- Closes the inner end of a soft air-driven arm, passes air to its two chambers and holds the arm in the body until the final bond cures.
- Datum: centre of the arm's 15 mm end face; x to its left, y to its soft side, z into the arm.
- Chambers: D-shaped, radius 5 mm, flats 0.9 mm either side of x = 0, narrowing inward.
- A notch in the stiff skin, 2.3 mm wide and 1.15 deep, starts 6.35 mm from centre toward -y.
- Body: socket 15.6 mm wide, with four ribs that leave 14.6 mm between them; rests at z -1, floor at z -1.5. Throats of 2.5 mm at (2.5, 2.3) and 3.3 mm at (-2.5, -2.3) run to z -2.7, then open to 3.7 and 4.5 mm.
- The arm must seat only one way round.
- 1 bar pushes it off the arm with 6 N.
- The silicone injected into the socket lifts the seated arm with under 1 N.
- 40 a year, nothing rigid.

The cap has to seal air on both sides, so it is silicone of 40 Shore A, which bonds to the arm and seals by its own squeeze. A 1 mm disc carries two D-shaped plugs 2 mm long, with 0.15 mm a side for wet silicone. A lug 2 mm wide fits the notch and sets the angle.

Two nipples, 3 and 3.8 mm across, are 0.5 mm tight in their throats, so the ports are sealed before the socket is filled. Turned half round, the larger one would be 1.3 mm tight, and the arm will not seat. Beads 0.3 mm high with tapered noses snap in behind the throats. I expect them to hold about 6 N, to be tested.

Air passes through 1.4 mm bores. In the mould their pins leave first, so the hollow beads can fold inward and strip out.

CAD program (CadQuery, mm):

```python
"""Root cap."""

import math
import cadquery as cq

BOND = 0.15  # room a side for wet silicone round each plug
LEAD = 0.3  # chamfer that leads the disc in between the socket's ribs
PORT_D, PORT_SIDE, PORT_RISE = 1.4, 2.5, 2.3
PORTS = [(PORT_SIDE, PORT_RISE), (-PORT_SIDE, -PORT_RISE)]  # to the left chamber and to the right
ACTIVE_L = 40
ROOT_D = 15
ROOT_BORE, TIP_BORE = 10, 5  # across both chambers
LINER_T, THREAD_D = 0.75, 0.15
BORE_CORNER = 0.4
ROOT_CAP_T, ROOT_PLUG_L = 1, 2
LUG_W, LUG_T, LUG_L, LUG_AT = 2, 0.8, 1, 6.9  # keys the root cap to the stiff skin
NIPPLE_DS, NIPPLE_NECK = (3, 3.8), 1.7  # left and right differ, so that an arm seats only one way round
BEAD_H = 0.3
BEAD_L = 1.2
PLUG_TAPER = 0.1  # the caps' plugs narrow this much a side, as their lead-in


def between(at_root, at_tip, along):
    return at_root + (at_tip - at_root) * along / ACTIVE_L


def corner_of(radius, flat, corner):
    """Centre of a half-round's upper corner, and the point where that corner meets the round."""
    centre = cq.Vector(flat + corner, math.sqrt((radius - corner) ** 2 - (flat + corner) ** 2))
    return centre, centre * (radius / (radius - corner))


def half_round(radius, flat, corner, height):
    """A D with round corners, at the given height; its flat stands off the middle by flat."""
    centre, meet = corner_of(radius, flat, corner)
    crest = centre + (cq.Vector(-1, 0) + meet.normalized()).normalized() * corner
    return (
        cq.Workplane("XY", origin=(0, 0, height))
        .moveTo(meet.x, -meet.y)
        .threePointArc((radius, 0), (meet.x, meet.y))
        .threePointArc((crest.x, crest.y), (flat, centre.y))
        .lineTo(flat, -centre.y)
        .threePointArc((crest.x, -crest.y), (meet.x, -meet.y))
        .close()
        .val()
    )


def chamber_section(along, grown):
    """An arm's chamber, grown outward by the layers round it."""
    return half_round(
        between(ROOT_BORE, TIP_BORE, along) / 2 + grown, LINER_T + THREAD_D - grown, BORE_CORNER + grown, along
    )


def nipple(d):
    """A nipple under the root cap."""
    neck_end = -ROOT_CAP_T - NIPPLE_NECK
    return (
        cq.Workplane("XZ")
        .polyline(
            [
                (0, -ROOT_CAP_T),
                (d / 2, -ROOT_CAP_T),
                (d / 2, neck_end),
                (d / 2 + BEAD_H, neck_end),
                (d / 2 - BEAD_H, neck_end - BEAD_L),
                (0, neck_end - BEAD_L),
            ]
        )
        .close()
        .revolve(360, (0, 0), (0, 1))
    )


part = cq.Workplane("XY").circle(ROOT_D / 2).extrude(-ROOT_CAP_T).faces("<Z").edges().chamfer(LEAD)
for (x, y), d in zip(PORTS, NIPPLE_DS):
    part = part.union(nipple(d).translate((x, y, 0)))

lug = cq.Workplane("XY", origin=(0, -LUG_AT, 0)).rect(LUG_W, LUG_T).extrude(LUG_L)
plug = cq.Workplane(
    obj=cq.Solid.makeLoft([chamber_section(0, -BOND), chamber_section(ROOT_PLUG_L, -BOND - PLUG_TAPER)])
)
part = part.union(lug).union(plug).union(plug.mirror("YZ"))

result = (
    part.copyWorkplane(cq.Workplane("XY", origin=(0, 0, ROOT_PLUG_L)))
    .pushPoints(PORTS)
    .hole(PORT_D)
)
```
